The forward camera of a drone needs a housing under the nose. Datum: the flat belly on the centre line below the aircraft's centre, y forward, z down, mm.

The camera is a 26 mm cube of 25 g, centred at y 250, z 15, held from below by two M3 screws 16 apart across the aircraft. Its lens, 14 mm across, reaches forward to y 273. It looks out through a tinted pane, 58 x 20 x 2 with R6 corners, which is glued in at the front and centred at z 15. Its lead comes through the belly at y 178.

Four 2.9 mm tapping screws come down through the belly at x ±30, y 162 and 195. The belly is a formed plastic skin that curves up toward the nose; its surface is supplied. Payloads need the space behind y 140. Expect rain, wind and condensation. 150 a year.

The top edge has to follow a curved hull, and there are posts, a camera seat and a window frame inside. At 150 a year I print it in PA12 powder, which needs no mould and no draft, and paint it.

The box is 126 mm wide and 130 mm long, with 1.2 mm walls, R30 corners and an R8 lower edge. It ends at y 148, clear of the payload. The top is cut to the hull's shape with 0.3 mm of room, and ahead of the hull it closes with a roof of its own.

Behind the pane the wall is thickened to 3.2 mm, so that a 2 mm recess holds the pane flush and still leaves a 1.2 mm ledge for glue. Four 8 mm posts with 2.3 mm pilots take the tapping screws. The camera stands on a block whose counterbores sink the screw heads from below. A 3 mm hole in the floor lets condensation out.

Left open, the 0.3 mm seam would let in water that runs down the nose, right above the camera. So once the painted box is screwed on, I seal the whole seam from outside with a 3 mm bead of polyurethane sealant; the hole in the floor stays open. The camera only comes out through the top of the box, so to change it the bead is cut and then laid anew.

CAD program (build123d, mm):

```python
"""Chin box. The origin lies 80 above the brief's datum on the belly; y points to the tail and z up, both opposite to the brief's."""

import functools
import math
from build123d import *

M3_CLEAR = 3.4
TAPPING_PILOT = 2.3
WIDEST_Y = 30
UPPER_ROWS = [(0, 175, 310, 220), (20, 172, 306, 217), (40, 167, 296, 210), (60, 158, 279, 198), (80, 143, 253, 179),
              (100, 123, 218, 154), (118, 98, 173, 123), (131, 66, 117, 83), (138, 39, 69, 49), (141, 6, 11, 8)]
LOWER_ROWS = [(0, 175, 310, 220), (-20, 173, 307, 218), (-40, 169, 301, 212), (-58, 160, 289, 199), (-72, 143, 271, 178),
              (-80, 112, 246, 145)]
BELLY_Z = LOWER_ROWS[-1][0]
LATCH_SPOTS = [((0, -233.5, 71), 0, 36), ((0, 211.5, 76), 180, 43), ((140.5, 53, 79), 96, 49), ((-140.5, 53, 79), -96, 49)]
LATCH_SEATS = [Plane(Location(place, bearing) * Rot(tilt, 0, 0)) for place, bearing, tilt in LATCH_SPOTS]
CHIN_W, CHIN_FRONT, CHIN_BACK, CHIN_TOP, CHIN_BOTTOM = 126, -278, -148, -54, -114
CHIN_CORNER, CHIN_EDGE, CHIN_WALL = 30, 8, 1.2
CHIN_SCREWS = [(x, y) for y in (-162, -195) for x in (-30, 30)]
WINDOW_W, WINDOW_H, WINDOW_T, WINDOW_Z = 58, 20, 2, -95
CAMERA_SIZE, CAMERA_Y, CAMERA_PITCH, CHIN_DRAIN, CHIN_DRAIN_D = 26, -250, 16, (0, -165), 3
FOOT = (Align.CENTER, Align.CENTER, Align.MIN)


def egg(z, half, front, rear):
    turns = [math.radians(15 * k) for k in range(24)]
    points = [Vector(half * math.sin(t), WIDEST_Y + (rear if math.cos(t) > 0 else front) * math.cos(t), z) for t in turns]
    return Face(Wire([Edge.make_spline(points, periodic=True, parameters=list(range(25)))]))


def inset(rows, wall):
    """The rows of a surface that lies one wall further in."""
    out = []
    for k, (z, half, front, rear) in enumerate(rows):
        before, after = rows[max(k - 1, 0)], rows[min(k + 1, len(rows) - 1)]
        lean = math.atan2(before[1] - after[1], abs(after[0] - before[0]))
        drop = wall if k == len(rows) - 1 else wall * math.sin(lean) * bool(k)
        side = wall * math.cos(lean)
        out.append((z - drop if z > 0 else z + drop, half - side, front - side, rear - side))
    return out


@functools.cache
def egg_body(upper, wall=0):
    with BuildPart() as body:
        loft([egg(*row) for row in inset(UPPER_ROWS if upper else LOWER_ROWS, wall)])
        if upper:
            for seat in LATCH_SEATS:
                split(bisect_by=seat.offset(-wall), keep=Keep.BOTTOM)
    return body.part


def chin_body(wall):
    with BuildPart() as body:
        with BuildSketch(Plane.XY.offset(CHIN_BOTTOM + wall)):
            with Locations((0, (CHIN_FRONT + CHIN_BACK) / 2)):
                RectangleRounded(CHIN_W - 2 * wall, CHIN_BACK - CHIN_FRONT - 2 * wall, CHIN_CORNER - wall)
        extrude(amount=CHIN_TOP - CHIN_BOTTOM - 2 * wall)
        fillet(body.faces().sort_by(Axis.Z)[0].edges(), CHIN_EDGE - wall)
    return body.part


front = Plane((0, CHIN_FRONT, WINDOW_Z), x_dir=(-1, 0, 0), z_dir=(0, 1, 0))
camera_z = WINDOW_Z - CAMERA_SIZE / 2
with BuildPart() as box:
    add(chin_body(0))
    add(chin_body(CHIN_WALL), mode=Mode.SUBTRACT)
    add(egg_body(False, -0.3), mode=Mode.SUBTRACT)  # this seam is sealed from outside once the box is screwed on
    with BuildSketch(front.offset(CHIN_WALL)):
        RectangleRounded(WINDOW_W + 4, WINDOW_H + 3, 7)
    extrude(amount=WINDOW_T)
    with BuildSketch(front):
        RectangleRounded(WINDOW_W + 0.4, WINDOW_H + 0.4, 6.2)
    extrude(amount=WINDOW_T, mode=Mode.SUBTRACT)
    with BuildSketch(front):
        RectangleRounded(WINDOW_W - 5, WINDOW_H - 5, 4)
    extrude(amount=2 * WINDOW_T, mode=Mode.SUBTRACT)
    with Locations(*[(x, y, CHIN_BOTTOM + 1) for x, y in CHIN_SCREWS]):
        Cylinder(4, BELLY_Z - CHIN_BOTTOM - 1, align=FOOT)
    with Locations(*[(x, y, BELLY_Z) for x, y in CHIN_SCREWS]):
        Hole(TAPPING_PILOT / 2, 10)
    with Locations((0, CAMERA_Y, CHIN_BOTTOM + 1)):
        Box(CAMERA_SIZE, 14, camera_z - CHIN_BOTTOM - 1, align=FOOT)
    with Locations(Location((0, CAMERA_Y, CHIN_BOTTOM), (180, 0, 0))), GridLocations(CAMERA_PITCH, 0, 2, 1):
        CounterBoreHole(M3_CLEAR / 2, 3.2, camera_z - CHIN_BOTTOM - 2.5, 10)
    with Locations((*CHIN_DRAIN, CHIN_BOTTOM)):
        Cylinder(CHIN_DRAIN_D / 2, CHIN_WALL, align=FOOT, mode=Mode.SUBTRACT)

result = box.part
```
